On a badge press, a small upright post travels with the turning die table. It pushes a hardened finger sideways and also stops the hand lever.
- It stands in a mild steel block with a 5 mm hole, 25 mm deep. The block's top is the datum.
- Its axis is 9 mm from the table's pivot, and its outer side must reach 12 mm from that pivot to push the finger far enough. The finger works between 12 and 37 mm up.
- The lever's edge, of 450 HB steel, comes down sloping by 7.1° and must meet the post's rim 47 mm up.
- The lever lands in two table positions, half a turn apart, so on opposite sides of the post.
- Stop load 0.94 kN, mostly downward.
- 1,500 a year.

The finger's side fixes the thickness: from 9 mm to 12 mm is a radius of 3 mm, so the post is 6 mm rod.

A flat end would meet the sloping lever on one sharp edge. A single slanted face would suit only one of the two table positions. A flat cone with the lever's own slope suits both. It narrows from 6 to 1 mm over 0.31 mm, and the lever lies along a line of it.

The lower end is a tenon 12 mm long and 5.03 mm thick, pressed into the 5 mm hole. The stop load does not rest on the press fit but on the shoulder: 940 N on 8.4 mm² is 112 MPa, which the mild steel block can take.

The slope also bends the tenon, with at most 0.94 kN × sin 7.1° × 47 mm = 5.5 N·m, or 440 MPa. Quenched and tempered 42CrMo4 bears that, yet wears before the lever's harder edge. It is blackened.

The model, in FreeCAD:

```python
"""Shifter post. Its shoulder is on z = 0. It is softer than the lever's edge, and its end slopes as that edge does at the stop."""

import math
import FreeCAD as App
import Part
from FreeCAD import Vector

EDGE = 0.5
BASE_T = 8
POST_X = 47
POST_H = 104
CROWN_H = 25
CROWN_Z = BASE_T + POST_H
PIVOT_Z = CROWN_Z + CROWN_H / 2
CAM_R, CAM_E = 19, 13
TABLE_T = 6
TABLE_Z = BASE_T + TABLE_T
SHIFTER_D = 6
SHIFTER_L = 47
SHIFTER_TIP_D = 1
TENON_D = 5.03
TENON_L = 12
BLOCK_H = 25
SHIFTER_Z = TABLE_Z + BLOCK_H
STOP = Vector(POST_X + SHIFTER_D / 2, PIVOT_Z - SHIFTER_Z - SHIFTER_L, 0)
LEVER_DOWN = math.atan(STOP.y / STOP.x) - math.asin((CAM_E + CAM_R) / STOP.Length)
SHIFTER_CONE = (SHIFTER_D - SHIFTER_TIP_D) / 2 * math.tan(LEVER_DOWN)

profile = Part.makePolygon([
    Vector(0, 0, -TENON_L),
    Vector(TENON_D / 2 - EDGE, 0, -TENON_L),
    Vector(TENON_D / 2, 0, -TENON_L + EDGE),
    Vector(TENON_D / 2, 0, 0),
    Vector(SHIFTER_D / 2, 0, 0),
    Vector(SHIFTER_D / 2, 0, SHIFTER_L),
    Vector(SHIFTER_TIP_D / 2, 0, SHIFTER_L + SHIFTER_CONE),
    Vector(0, 0, SHIFTER_L + SHIFTER_CONE),
    Vector(0, 0, -TENON_L),
])
post = Part.Face(profile).revolve(Vector(0, 0, 0), Vector(0, 0, 1), 360)

result = post
Part.show(result)
```
